This is the basic block of a construction toy; eight of them make a windmill's tower and base, so 160,000 a year.

Datum: the block's centre. Blocks repeat at 20 mm and touch at 10 mm from the centre. The joint's male half is fixed across the kit: a raised face 14.4 mm square with 0.8 mm corners, 1.6 mm high. On two opposite sides it has a groove 0.26 mm deep and 11.6 mm long, under a head 0.65 mm high. The block offers this face on top and on all four sides, and grips one with its underside.

The top also takes a 10 mm square plug on the centre line. It grips 1.4 mm behind the face and reaches 8.1 mm in.

A child pushes blocks together by thumb, 45 N at most. When the model is lifted by its tower, a joint sees 250 N mm of tilt. It must survive falls indoors and a hundred rebuilds.

The underside has to spring over a neighbour's raised face and then resist tilting, so I choose ABS, injection moulded, with the spring built into the walls.

Four separate skirt walls reach 1.6 mm over the neighbour. They are free over 4.2 mm, from 2.6 mm above the joint to the tip, and taper to 0.9 mm. Two of them carry beads 11 mm long and 0.22 mm deep. An 18 degree flank keeps the push low and a 65 degree flank holds. The holding flanks meet 0.025 mm before the block seats, which takes up the play.

Inside is a room 14.3 mm square with 1 degree of draft, so the block is a shell. The top wall is 2.8 mm thick, which puts the plug's grip at mid-thickness, and the room behind it clears the plug's end.

On the side faces the grooves look up and down, where the mould halves can draw them; on the top face they look sideways, toward slides.

CAD program (CadQuery, mm):

```python
"""Cube."""

import math
import cadquery as cq

DRAFT = 1.0
PITCH = 10
CUBE = 2 * PITCH
BOSS, BOSS_H, BOSS_R, BOSS_EDGE = 14.4, 1.6, 0.8, 0.3  # the raised face that a neighbour's skirt snaps over
BOSS_HEAD, GROOVE, BEAD, BEAD_L = 0.65, 0.26, 0.22, 11  # two beads and their grooves
BEAD_LEAD, BEAD_HOLD = 18, 65  # degrees of the flank that a thumb pushes on (35 N), and of the one that holds (400 N mm or more)
BEAD_PRELOAD = 0.025  # the holding flanks meet so much before the skirt seats, so that the joint has no play
CORE_CHAMFER = 0.8
SKIRT_WALL, SKIRT_L, SKIRT_ROOT, SKIRT_W, SKIRT_R = 0.9, BOSS_H, 2.6, 12.6, 0.6  # its walls are free from their root above the joint to their tip below it
CUBE_ROOM, CUBE_TOP_WALL, SQUARE_HOLE = 14.3, 2.8, 10


def rounded(length, width, radius):
    """A rectangle with round corners."""
    return cq.Sketch().rect(length, width).vertices().fillet(radius)


def frustum(length, width, radius, z0, z1, draft=DRAFT):
    """A drafted block or pocket with round corners, at full size at z0."""
    less = abs(z1 - z0) * math.tan(math.radians(draft))
    return (
        cq.Workplane("XY")
        .placeSketch(
            rounded(length, width, radius).moved(cq.Location((0, 0, z0))),
            rounded(length - 2 * less, width - 2 * less, radius).moved(cq.Location((0, 0, z1))),
        )
        .loft(ruled=True)
    )


def holding_flank(depth, lift=0):
    """The point (y, z) that lies so deep on the slope under the head of a raised face."""
    return BOSS / 2 - depth, lift - BOSS_HEAD - depth / math.tan(math.radians(BEAD_HOLD))


def boss():
    """A raised face whose top lies at z = 0, with a groove under its head on the two sides that face y."""
    neck, under = holding_flank(GROOVE)
    groove = (
        cq.Workplane("YZ")
        .polyline([holding_flank(0), (neck, under), (neck, -BOSS_H), (BOSS / 2, -BOSS_H)])
        .close()
        .extrude(BEAD_L / 2 + 0.3, both=True)
    )
    return (
        cq.Workplane("XY")
        .rect(BOSS, BOSS)
        .extrude(-BOSS_H)
        .edges("|Z")
        .fillet(BOSS_R)
        .faces(">Z")
        .edges()
        .fillet(BOSS_EDGE)
        .cut(groove)
        .cut(groove.mirror("XZ"))
    )


def sprung_wall(root, inner, outer, tip, bead=0):
    """The section (y, z) of a wall that stands on the +y side of a raised face whose top lies at z = 0.
    inner and outer: its faces at the root; tip: its thickness there; bead: how far its bead reaches into the groove."""
    mouth = BOSS / 2 + 0.02
    crest, under = holding_flank(bead, BEAD_PRELOAD)
    ramp = (mouth - crest) / math.tan(math.radians(BEAD_LEAD)) - SKIRT_L
    ridge = [holding_flank(0, BEAD_PRELOAD), (crest, under), (crest, ramp)] if bead else [holding_flank(0, BEAD_PRELOAD)]
    return [(inner, root), (BOSS / 2, 0), *ridge, (mouth, -SKIRT_L), (BOSS / 2 + tip, -SKIRT_L), (outer, root)]


def skirt(root=SKIRT_ROOT):
    """Four walls that snap over a raised face whose top lies at z = 0; those that face y carry the beads."""
    sizes = (root, CUBE_ROOM / 2, CUBE / 2 - BOSS_H, SKIRT_WALL)
    elevation = (
        cq.Workplane("XZ")
        .polyline([
            (-CUBE / 2, root),
            (-SKIRT_W / 2, root),
            (0.1 - SKIRT_W / 2, -SKIRT_L),
            (SKIRT_W / 2 - 0.1, -SKIRT_L),
            (SKIRT_W / 2, root),
            (CUBE / 2, root),
            (0, CUBE),
        ])
        .close()
        .extrude(-CUBE)
        .edges("|Y")
        .filter(lambda e: abs(abs(e.Center().x) - SKIRT_W / 2) < 0.01)
        .fillet(SKIRT_R)
    )
    wall = (
        cq.Workplane("YZ")
        .polyline(sprung_wall(*sizes))
        .close()
        .extrude(CUBE_ROOM / 2 - 0.2, both=True)
        .intersect(elevation)
    )
    beaded = cq.Workplane("YZ").polyline(sprung_wall(*sizes, BEAD)).close().extrude(BEAD_L / 2, both=True)
    part = wall
    for turn in (90, 180, 270):
        part = part.union(wall.rotate((0, 0, 0), (0, 0, 1), turn))
    for turn in (0, 180):
        part = part.union(beaded.rotate((0, 0, 0), (0, 0, 1), turn))
    return part


half, top = CUBE / 2 - BOSS_H, CUBE / 2

part = (
    cq.Workplane("XY", origin=(0, 0, SKIRT_ROOT - top))
    .rect(2 * half, 2 * half)
    .extrude(2 * top - BOSS_H - SKIRT_ROOT)
    .edges("|Z or >Z")
    .chamfer(CORE_CHAMFER)
)

raised_face = boss().translate((0, 0, top))
part = part.union(raised_face)
side_face = raised_face.rotate((0, 0, 0), (1, 0, 0), 90)
for turn in range(0, 360, 90):
    part = part.union(side_face.rotate((0, 0, 0), (0, 0, 1), turn))

part = part.cut(frustum(CUBE_ROOM, CUBE_ROOM, BOSS_R / 2, SKIRT_ROOT - top, top - CUBE_TOP_WALL))
part = part.union(skirt().translate((0, 0, -top)))
part = part.cut(cq.Workplane("XY").rect(SQUARE_HOLE, SQUARE_HOLE).extrude(top))

result = part
```
